Two of these pivots go into every kettle handle, 200,000 a year, each carrying a 12 mm wide lever with a 3.1 mm bore between two cheeks. The cheeks have 3.0 mm holes, countersunk at the outside to 3.7 mm, with the countersinks' wide ends 20 mm apart; they are of a brittle moulding that must be neither stretched nor squeezed. The lever loads the pivot with up to 20 N and swings through as much as 65° in steam, and the pivot has to stay in for the life of the kettle.

Brittle cheeks bear neither a press fit nor a hard riveting blow. So this is a slip-fit rivet of 2.9 mm, with 0.1 mm of play in the cheeks and 0.2 mm in the lever.

One end has a countersunk head, 3.7 mm across and 0.8 mm high. The other is hollow, 2.1 mm wide and 2 mm deep, and its wall of 0.4 mm flares into the countersink with little force. The punch runs to a stop, so it shapes the end without clamping the cheeks. Over its ends the pin is 20 mm, and both lie inside the countersinks.

Strength isn't the issue: 20 N over two sections of 6.6 mm² is 1.5 MPa. Steam is, and it decides for 304 stainless. Cold heading from wire suits the number and wastes almost nothing; tumbling takes off the burrs.

The part in CadQuery (millimetres):

```python
"""Pin, as set in the cheeks. It is made and put in with its hollow end straight (flared = False)."""

from math import sqrt
import cadquery as cq

PIN_D, PIN_L, PIN_HEAD_D, PIN_HEAD_H, PIN_HOLLOW = 2.9, 20, 3.7, 0.8, (2.1, 2)  # hollow-ended rivets, which slip in and so strain no phenolic; the head is at the lower end (-Z)


def pin_profile(flared):
    """From its countersunk head to its hollow end."""
    r, head, end, bore = PIN_D / 2, PIN_HEAD_D / 2, PIN_L / 2, PIN_HOLLOW[0] / 2
    neck, floor = end - PIN_HEAD_H, end - PIN_HOLLOW[1]
    tail = [(r, neck), (head, end), (sqrt(head**2 - r**2 + bore**2), end), (bore, neck)] if flared else [(r, end), (bore, end)]
    return [(0, -end), (head, -end), (r, -neck), *tail, (bore, floor), (0, floor)]


flared = True

pin = (
    cq.Workplane("XZ")
    .polyline(pin_profile(flared))
    .close()
    .revolve(360, (0, 0, 0), (0, 1, 0))
)

result = pin
```
